Two impellers sit on one shaft, and this sleeve keeps them apart. A shaft seal between the stages also runs on it.

Take the front face of the rear impeller's hub as zero. A shim, 0.5 mm thick as a rule, lies on it. The front impeller's hub begins at 72 mm. Both hubs are keyed to the 31.98 mm shaft, and a screw at the shaft's front end clamps the whole row.

The seal is made for a 40 mm track. Its two PTFE lips touch between 63 and 67 mm and run dry at 2,900 rpm. At assembly the shaft stands upright, front end up, and the seal comes down over the sleeve already fixed in its housing. The wall round the sleeve has a 46 mm bore.

The air here is dry and hot, with the housing at up to 110 °C. We make 3,000 blowers a year.

Spacer and seal track are one piece, because a separate track would add another joint for air to leak through. It is turned from C45, and the track is hardened and ground, since the lips rub on it without oil at π × 0.04 × 2,900 / 60 = 6 m/s.

The length is 72 − 0.5 = 71.5 mm. The bore of 32.05 mm slides over the shaft with 0.07 mm of play. With a 40 mm outside that leaves a wall of 4 mm, and 3 mm of air to the housing's bore.

The front 3 mm taper to 36.8 mm. As the housing comes down, this cone opens the lips; a square edge could cut them. The taper begins 2 mm beyond the lips' final place, so they run on the full diameter. The rear end stays square and gives the shim its full face.

CAD program (FreeCAD, mm):

```python
"""Long spacer. z runs forward from its rear end, which the shim holds 0.5 mm in front of the rear impeller's hub."""

import FreeCAD as App
import Part
from FreeCAD import Vector

BACK = 51
HUB_HALF = 15
LEAD_IN_D, LEAD_IN_L = 36.8, 3  # DIN 3760 cone that leads a lip onto its track
SLEEVE_D = 40
SHIM_T = 0.5
SPACER_BORE = 32.05
LONG_SPACER = 2 * (BACK - HUB_HALF) - SHIM_T


def turned(points):
    corners = [Vector(x, 0, z) for x, z in points]
    profile = Part.Face(Part.makePolygon(corners + corners[:1]))
    return profile.revolve(Vector(0, 0, 0), Vector(0, 0, 1), 360)


length = LONG_SPACER

result = turned([(SPACER_BORE / 2, 0), (SLEEVE_D / 2, 0), (SLEEVE_D / 2, length - LEAD_IN_L), (LEAD_IN_D / 2, length), (SPACER_BORE / 2, length)])
Part.show(result)
```
